A sprung lever must push microplates into one corner of a drawer's nest, and let go when the drawer is out. From the lever's pivot, x is the drawer's way out, y back, z up from the nest's ledge (mm).

- Pivot: a 4 mm shoulder screw, 6.5 long under its head.
- Plate: its corner is touched at (30.4,−26.2) and pushed at 45°, toward +x and +y. Its 2.4 high flange starts at z 0, or at z 3 on an adapter.
- Spring: fixed end at (−36,21.9), pulling with about 2 N at 36 between anchors. The moving anchor has an M3 thread.
- Release: at the end of the stroke a fixed wall stands at x 10.3, its top at z −5.5. The lever must then draw back 3.
- Room: x −12.9 to 43, y −40 to 31; only to x 21 behind y −15, and x 11 behind y −1. In front of y −8.7 the ledge is cut away as far as x 22, so a part of the lever can hang below it there.
- 50 °C, 70% ethanol.
- 600 a year.

The lever slides on the ledge, turns on a screw and touches customers' plates. Acetal does this without grease and is soft enough not to scratch them. The shape is flat, so it is laser cut from 6 mm sheet, and its three holes are finished in a jig.

Six millimetres spans the plate's flange at either height, and leaves 0.5 mm of end play under the screw's head. The pivot hole is 4.1 mm for the 4 mm shoulder.

The arm meets the plate 40 mm from the pivot. The tail puts the spring's line 21.9 mm from it, so the plate is pushed with 2 x 21.9 / 40 = 1.1 N, shared between both walls of the corner.

A 2.95 mm hole grips a 3 mm steel pin that hangs down to meet the fixed wall. It sits at (12, −23.3), so the wall drives it back 3.2 mm. That turns the lever nearly 8° and draws its tip back about 5 mm.

The model, in FreeCAD:

```python
"""Pusher, drawn about its pivot with x along the arm; turned 45 degrees clockwise, seen from above, it lies in the brief's axes."""

import FreeCAD as App
import Part
from FreeCAD import Vector

LEDGE_H = 4
TAIL_H = 10
PUSHER_FACE = 3
PIVOT_D = 4
TRIGGER_AT = (25, -8)
TRIGGER_PIN = (3, 16)
PUSHER_TAIL = (-15.5, 15.5)
PUSHER_T = TAIL_H - LEDGE_H
PUSHER_HOLES = [
    ((0, 0), PIVOT_D + 0.1),  # ream
    (PUSHER_TAIL, 3),  # tap
    (TRIGGER_AT, TRIGGER_PIN[0] - 0.05),  # ream
]


def prism(outline, z0, z1, r=0):
    points = [Vector(x, y, z0) for x, y in outline]
    face = Part.Face(Part.makePolygon(points + points[:1]))
    solid = face.extrude(Vector(0, 0, z1 - z0))
    if r:
        corners = [e for e in solid.Edges if e.BoundBox.ZLength > (z1 - z0) / 2]
        solid = solid.makeFillet(r, corners)
    return solid


def drill(shape, holes, depth):
    return shape.cut([Part.makeCylinder(d / 2, depth, Vector(x, y, 0)) for (x, y), d in holes])


pusher = prism([(45, PUSHER_FACE), (3.5, PUSHER_FACE), (-15.5, 22), (-22, 15.5), (-1.5, -5.5), (20, -13.5), (28, -13.5), (45, -2)], 0, PUSHER_T, r=2.2)
pusher = drill(pusher, PUSHER_HOLES, PUSHER_T)

result = pusher
Part.show(result)
```
